Seven seed tubes hang in a row under a drone, 250 mm apart, and a rod across them keeps them in line. It comes in two lengths; this is the right-hand one. Measured from the centre tube, it starts in a joiner centred at 140 mm, where the other length ends at 139 mm. It then passes through eyes centred at 250, 500 and 750 mm, each 35 mm wide.

Joiner and eyes have 8.3 mm bores. Each fixes the rod with a 2.9 mm screw from behind: at 153 mm in the joiner, and 14 mm outside the centre of each eye. If the outermost tube catches in the mud, about 20 N pushes the rod backward at the last eye. It has to be light, since a small actuator swings the whole row. Twenty a year, for wet fields.

The bores ask for an 8 mm rod, and the low weight asks for a tube; I take a 1 mm wall. It runs from 141 to 790 mm, so it leaves 2 mm to the other length in the joiner and stands 22.5 mm out of the last eye.

Four 3 mm holes go right through, at 153, 264, 514 and 764 mm, and let the screws pin the rod against sliding and turning. They are drilled in one jig, because their spacing sets the spacing of the rows.

The holes also set the material. A snagged outer tube bends the rod at the 514 mm hole with 20 N × 236 mm = 4.7 N m. The section left there has a modulus of about 18 mm³, which gives some 270 MPa. 6061 would be at its yield point, so the tube is 7075.

CAD program (CadQuery, mm):

```python
"""Short tie rod."""

import cadquery as cq

SIDES = (-1, 1)
ROW = 250
ROWS = range(-3, 4)
CROSS_HOLE = 3
ROD_D = 8
ROD_WALL = 1
ROD_END = 790
JOINER_X = 140
EYE_SCREW = 14
JOINER_SCREW = 13


def tube(d, wall, start, end):
    return (
        cq.Workplane("YZ", origin=(start, 0, 0))
        .circle(d / 2)
        .circle(d / 2 - wall)
        .extrude(end - start)
    )


SHORT_ROD = (JOINER_X + 1, ROD_END)
EYE_SCREWS, JOINER_SCREWS = [row * ROW + EYE_SCREW for row in ROWS], [JOINER_X + s * JOINER_SCREW for s in SIDES]


def rod_holes(start, end):
    return [x for x in EYE_SCREWS + JOINER_SCREWS if start < x < end]


def tie_rod(start, end):
    cross_holes = (
        cq.Workplane("XZ")
        .pushPoints([(x, 0) for x in rod_holes(start, end)])
        .circle(CROSS_HOLE / 2)
        .extrude(ROD_D, both=True)
    )
    return tube(ROD_D, ROD_WALL, start, end).cut(cross_holes)


result = tie_rod(*SHORT_ROD)
```
